- A free-swinging plate that hangs on a loader's cross tube and spreads two lifting links. 40 a year.
- Datum: the tube's axis, plate hanging plumb.
- A hub, 236 in diameter, is welded into it at the datum.
- Link pins of 50 diameter pass through at 470 left and right, 470 below.
- Each link's two side plates stand 47 apart. Between them go this plate and a 10 mm reinforcing disc, 130 across, on each of its faces.
- A 16 mm lock pin enters 165 below the datum.
- Worst load: one link with 14.7 kN down and 8.5 kN sideways, out of the plate's plane. The link is 400 long, and the plate swings until the loaded pin is straight below the datum, so the pull acts 1065 below it.
- When stowed, the plate is turned 18° with its lower edge toward the truck's middle. No part may then reach more than 526 from the datum toward the truck's side.

The sideways pull is the hard case, because it bends the plate across its thickness. The links leave 47 − 20 = 27 for the plate, so I take 25 and keep 1 mm of play a side.

With one link loaded the plate turns 45°. Level with the hub's underside it is then 945 wide, less 18 for the lock pin's hole, but reaches only 214 from the line of pull on its short side. There 8.5 kN × 0.95 m gives 84 MPa if the whole width works, and about 190 if only 214 each side of that line does. S355 covers both.

The outline is a round head of radius 230 about the hub, with straight flanks down to 1200 of width, so the plate is broad where it bends. Stowed, its rounded corner reaches 435 toward the truck's side. Outer corners are rounded to 45.

The holes are 236.3 for the hub, 50.5 for the pins and 18 for the lock pin, loose enough to drop in. All are laser-cut with the outline.

The model, in build123d:

```python
"""Hanger plate."""

from math import asin, atan2, cos, degrees, radians, sin
from build123d import *

WELD_GAP = 0.3
HANGER_T, HANGER_HALF, HANGER_DROP, HANGER_APEX_R = 25, 600, 600, 230
HUB_D = 236
LOCK_R = 165
LOCK_PIN = 16
CORNER_PIN = (470, -470)
LINK_HOLE = 50.5


def polar(radius, angle):
    return radius * cos(radians(angle)), radius * sin(radians(angle))


def plate(sketch, thickness, *holes):
    """A flat piece on z = 0; each of holes is (diameter, places)."""
    with BuildPart() as part:
        extrude(sketch, thickness, dir=(0, 0, 1))
        for diameter, places in holes:
            with Locations(*[(*p, thickness) for p in places]):
                Hole(diameter / 2)
    return part.part


CORNERS = [(s * CORNER_PIN[0], CORNER_PIN[1]) for s in (1, -1)]

shoulder = Vector(HANGER_HALF, 170 - HANGER_DROP)
touch = polar(HANGER_APEX_R, degrees(atan2(shoulder.Y, shoulder.X)) + 90 - degrees(asin(HANGER_APEX_R / shoulder.length)))
with BuildSketch() as shape:
    with BuildLine():
        Polyline(touch, shoulder, (HANGER_HALF, -HANGER_DROP), (-HANGER_HALF, -HANGER_DROP), (-shoulder.X, shoulder.Y), (-touch[0], touch[1]))
        ThreePointArc(touch, (0, HANGER_APEX_R), (-touch[0], touch[1]))
    make_face()
    fillet(shape.vertices().filter_by(lambda v: v.Y < 0), 45)

result = plate(shape.sketch, HANGER_T, (HUB_D + WELD_GAP, [(0, 0)]), (LINK_HOLE, CORNERS), (LOCK_PIN + 2, [(0, -LOCK_R)]))
```
